A laboratory clamp is locked on its stand rod by one hand-turned screw, which presses the rod into a V. Distances run along the screw from the bottom of that V.
- It runs in an M6 x 1 thread in a brass boss, from 20.8 to 29.8 mm. The boss is 12 mm across.
- The far side of the rod lies at 11.5 mm for a 10 mm rod and at 16.1 mm for a 14 mm one.
- Backed off, its end must clear the mouth, which reaches to 20.8 mm.
- It is turned between thumb and finger, dry, with up to 1 N m, and then pushes with about 1,000 N.
- It should not dig into the rod.
- It gets splashed with reagents and wiped with water or alcohol.
- Yearly need: 5,000.

On a 10 mm rod the thread has to reach from 11.5 to 29.8 mm, so 18.3 mm is the least. I thread 22.2 mm, which leaves some for thinner rods. The paddle begins to widen 23.5 mm from the tip, so on a 10 mm rod it stands about 5 mm clear of the boss.

Shank and paddle are one hot forging in CW617N brass. Turned from bar, the 18.5 mm paddle would send most of the metal into the swarf. The paddle lies in the die's parting, dished on both faces to 2.8 mm, with three round ribs 0.3 mm high that the die can fill. Only the shank is then turned and threaded.

At 1 N m and 1,000 N the thread's core, about 4.8 mm, sees 46 MPa of shear and 56 of compression, roughly 100 combined, against 140 or more. The tip is domed, so no edge cuts the rod. The whole screw is nickel plated.

CAD program (CadQuery, mm):

```python
"""Thumbscrew. The origin is at its tip, not at the bottom of the V; the paddle lies toward -Y."""

import cadquery as cq

SCREW_D = 6
SCREW_L, SCREW_DOME = 40, 1.5
PADDLE_D, PADDLE_Y, PADDLE_NECK_Y, PADDLE_NECK_R, PADDLE_SIDE_R = 19, -31.3, -23.5, 16, 4
PADDLE_T, DISH_R = 2.8, 24
RIBS, RIB_PITCH, RIB_R, RIB_H = 3, 1.4, 0.7, 0.3

r, side = SCREW_D / 2, (PADDLE_D / 2, PADDLE_Y)
dome = cq.Edge.makeTangentArc(cq.Vector(0, 0), cq.Vector(1, 0), cq.Vector(r, -SCREW_DOME))
neck = cq.Workplane("XY").moveTo(r, PADDLE_NECK_Y).radiusArc(side, PADDLE_NECK_R).val()
end = cq.Edge.makeTangentArc(cq.Vector(0, -SCREW_L), cq.Vector(1, 0.1), cq.Vector(*side))
half = (
    cq.Sketch()
    .edge(dome)
    .segment((r, -SCREW_DOME), (r, PADDLE_NECK_Y))
    .edge(neck)
    .edge(end)
    .segment((0, -SCREW_L), (0, 0))
    .assemble()
    .vertices(">X")
    .fillet(PADDLE_SIDE_R)
    .reset()
)
screw = cq.Workplane("XY").placeSketch(half).revolve(360, (0, 0, 0), (0, 1, 0))

# a ribbed dish for the thumb on each face
dish_z = PADDLE_T / 2 + DISH_R
dishes = (
    cq.Sketch()
    .push([(0, -dish_z), (0, dish_z)])
    .circle(DISH_R)
    .reset()
    .rarray(RIB_PITCH, PADDLE_T + 2 * (RIB_H - RIB_R), RIBS, 2)
    .circle(RIB_R, mode="s")
    .reset()
)
screw = screw.cut(
    cq.Workplane("YZ", origin=(-PADDLE_D, PADDLE_Y, 0)).placeSketch(dishes).extrude(2 * PADDLE_D)
)

result = screw
```
